Inside a soft-serve freezer's barrel, of 85 mm bore, a shaft turns at 222 rpm, anticlockwise seen from its drive end. It has four plates of 5 mm, 90 mm apart, each with a round hub of 50 mm diameter and two opposite arms up to 24 mm wide. Scraper blades on the arms come as near as 34 mm to the axis. Two equal parts, opposite each other, must join the plates and push the ice cream away from the drive end. The beater's torque peaks at 60 N m, and the parts are washed daily and touch food. With two in each machine, 400 are needed a year.

A round rod bent to a helix pushes the mix along, has no corners to clean and ties the four plates into a cage. I bend it from 8 mm stainless rod and weld it to the hubs.

The rod's centre runs at a radius of 29 mm. It thus touches the 50 mm hub for the weld, and its outside, at 33 mm, passes the blades by 1 mm.

The lead is 180 mm, twice the plates' spacing. Each rod makes half a turn from plate to plate and always crosses between the arms; over 270 mm that is a turn and a half. The helix is right-handed, which with this rotation drives the ice cream away from the drive.

At the peak each rod takes 30 / 0.029 = 1,030 N round the axis. It lies at 44.6° to that direction, so the ice cream can press square on it with up to 1,030 / sin 44.6° = 1,470 N, or 490 N on each 128 mm of rod between welds. As a beam held at both ends it sees 490 × 128 / 12 = 5.2 N m, about 104 MPa. That is half the 205 MPa at which annealed 304 yields.

The model, in CadQuery:

```python
"""Beater helix. It passes each plate (spider) between the arms, and drives the ice cream away from the drive end.
z = 0 is the middle of the plate farthest from the drive end, and z runs toward the drive end."""

import math

import cadquery as cq

BARREL_Y = (165, 505)
END_FACE = BARREL_Y[1] + 8
SEAL_Y = END_FACE - 12
SPIDER_PITCH = 90
SPIDER_T = 5
SPIDER_R = 25
ROD_D = 8
SPIDER_YS = [SEAL_Y - SPIDER_T - k * SPIDER_PITCH for k in (3, 2, 1, 0)]  # the plates' faces that look away from the drive end; the last plate is the nearest to it
HELIX_R, HELIX_L, HELIX_LEAD = SPIDER_R + ROD_D / 2, SPIDER_YS[-1] - SPIDER_YS[0], 2 * SPIDER_PITCH
d = ROD_D
r = HELIX_R
pitch = HELIX_LEAD
height = HELIX_L

path = cq.Wire.makeHelix(pitch, height, r)
start = cq.Plane(origin=(r, 0, 0), xDir=(1, 0, 0), normal=(0, 2 * math.pi * r, pitch))

result = cq.Workplane(start).circle(d / 2).sweep(cq.Workplane(obj=path), isFrenet=True)
```
